A maker's plate, 208 x 122 x 1 mm with four 4.5 mm holes on 198 x 112 mm, has to be carried on the flat upright side of an outdoor steel tank. The tank's 3 mm wall is sealed and may not be pierced, and the plate must be replaceable in the field from outside. Rain and sun reach it, there is no load beyond handling, and 2,000 a year are needed.

Since the wall may not be drilled, the plate needs its own thread-bearing face at a distance from it. A shallow pan does that: a 218 x 134 mm face with four edges folded back 20 mm, whose rims are welded to the tank.

I cut it by laser from 2 mm S235 and fold it, which needs no tool of its own. The face shows 5 to 6 mm round the plate. Four 3.3 mm pilot holes on 198 x 112 mm take 4.2 mm tapping screws. A 9.5 mm screw reaches 8.5 mm behind the plate, so its point stays 11.5 mm clear of the tank wall.

The folded edges stop short of the corners. That keeps the bends from tearing and leaves openings where water can run out.

CAD program (CadQuery, mm):

```python
"""Label holder, drawn lying flat: the plate seats on z = 0, the tank's wall is at z = -20, and +Y points up once it is mounted."""

import cadquery as cq

TAPPING_PILOT = {2.9: 2.3, 4.2: 3.3}
HOLDER_L = 218
HOLDER_H = 134
HOLDER_D = 20
HOLDER_T = 2
SIDE_LABEL_HOLES = (198, 112)


def folded(plane, half, depth, thickness, radius):
    """Section of bent sheet: a channel open downwards, and the bends have this inner radius."""
    outer = radius + thickness
    return (
        cq.Workplane(plane)
        .moveTo(half, -depth)
        .lineTo(half, -outer)
        .tangentArcPoint((-outer, outer))
        .lineTo(outer - half, 0)
        .tangentArcPoint((-outer, -outer))
        .lineTo(-half, -depth)
        .lineTo(thickness - half, -depth)
        .lineTo(thickness - half, -outer)
        .tangentArcPoint((radius, radius))
        .lineTo(half - outer, -thickness)
        .tangentArcPoint((radius, -radius))
        .lineTo(half - thickness, -depth)
        .close()
    )


def pan(length, width, depth, thickness):
    """A sheet with four edges folded down from z = 0, relieved at the corners."""
    ends = folded("XZ", length / 2, depth, thickness, thickness).extrude(width / 2 - 2 * thickness, both=True)
    sides = folded("YZ", width / 2, depth, thickness, thickness).extrude(length / 2 - 2 * thickness, both=True)
    return ends.union(sides)


holes = (
    cq.Workplane("XY")
    .rect(*SIDE_LABEL_HOLES, forConstruction=True)
    .vertices()
    .circle(TAPPING_PILOT[4.2] / 2)
    .extrude(-HOLDER_T)
)

result = pan(HOLDER_L, HOLDER_H, HOLDER_D, HOLDER_T).cut(holes)
```
